A laboratory vacuum oven is heated by flat mica heaters on its stainless walls. Each lies under an aluminium plate of 260 × 120 × 3 mm. Your part presses plate and heater evenly onto the wall, along one row of studs; each heater has two rows.

Datum is the stud line on the plate's top. Three M5 studs stand 96 mm apart, the middle one at half the plate's length, and rise 11.9 mm above the plate. Each takes a nut over an 11 mm spring washer, tightened with a socket.

Towards the plate's middle, a terminal block begins 13 mm from the stud line. On the other side a rib stands at 31 mm. Insulation begins 20.9 mm above the plate.

One of the eight also carries the thermostat bulb's holder, an 8 mm stainless tube that lies on the plate against your part, on the rib's side.

In a fault the plate may reach 280 °C. Yearly need: 6,400.

Three nuts must press on a plate 260 mm long, also between the studs and beyond the outer ones. That calls for stiffness, so the brace is a channel, 22 mm wide and 11 mm high, of 1.2 mm sheet. Its second moment of area is about 550 mm⁴; a flat strip of the same width and thickness has 22 × 1.2³ / 12 = 3 mm⁴ and would bow up between the nuts.

It runs the plate's full 260 mm, 34 mm past each outer stud. Its flank stays 2 mm clear of the terminal block. Inside, 19.6 mm between the flanges leaves room for washer and socket. The outer flank also gives the bulb's holder an upright face to be welded to.

Stainless 304 needs no coating at 280 °C and grows with the stainless wall, so plain 5.5 mm holes are enough for the M5 studs. Laser cutting and two bends make it without dedicated tools.

The model, in build123d:

```python
"""Heater brace."""

from build123d import *

UP = (0, 0, 1)
BACK = (0, 1, 0)
RIGHT = (1, 0, 0)
SHEET = 1.2
BEND_R = 1.5
CLEAR = {3: 3.4, 4: 4.5, 5: 5.5, 6: 6.6}
HEATER_L = 260
BRACE_W = 22
BRACE_H = 11
BRACE_STUDS = (-96, 0, 96)


def across(axis, offset):
    """The sketch plane square to an axis; its coordinates are the other two, in the order x, y, z."""
    return {"x": Plane.YZ.offset(offset), "y": Plane.XZ.offset(-offset), "z": Plane.XY.offset(offset)}[axis]


def outline(plane, points):
    """A polygon of (u, v) corners; a third number rounds that corner."""
    with BuildSketch(plane) as sketch:
        Polygon(*[p[:2] for p in points], align=None)
        for u, v, radius in (p for p in points if len(p) == 3):
            fillet(sketch.vertices().sort_by_distance((u, v, 0))[0], radius)
    return sketch.sketch


def bent(path, thickness, radius=BEND_R):
    """The section of a sheet with square bends: path is one face, and the metal lies to its left."""
    ways = [(Vector(b) - Vector(a)).normalized() for a, b in zip(path, path[1:])]
    lefts = [Vector(-w.Y, w.X) * thickness for w in ways]
    near, far = [path[0]], [tuple(Vector(path[0]) + lefts[0])[:2]]
    for k, corner in enumerate(path[1:-1]):
        radii = (radius + thickness, radius) if ways[k].cross(ways[k + 1]).Z > 0 else (radius, radius + thickness)
        near.append((*corner, radii[0]))
        far.append((*tuple(Vector(corner) + lefts[k] + lefts[k + 1])[:2], radii[1]))
    return near + [path[-1], tuple(Vector(path[-1]) + lefts[-1])[:2]] + far[::-1]


def prism(axis, points, start, end, mode=Mode.ADD):
    extrude(outline(across(axis, start), points), end - start, dir={"x": RIGHT, "y": BACK, "z": UP}[axis], mode=mode)


def rounds(axis, d, centres, start, end, mode=Mode.ADD):
    with BuildSketch(across(axis, start)) as sketch:
        with Locations(*centres):
            Circle(d / 2)
    extrude(sketch.sketch, end - start, dir={"x": RIGHT, "y": BACK, "z": UP}[axis], mode=mode)


def holes(axis, d, centres, start, end):
    rounds(axis, d, centres, start, end, Mode.SUBTRACT)


w = BRACE_W / 2
with BuildPart() as part:
    prism("x", bent([(-w, BRACE_H), (-w, 0), (w, 0), (w, BRACE_H)], SHEET), -HEATER_L / 2, HEATER_L / 2)
    holes("z", CLEAR[5], [(u, 0) for u in BRACE_STUDS], 0, SHEET)

result = part.part
```
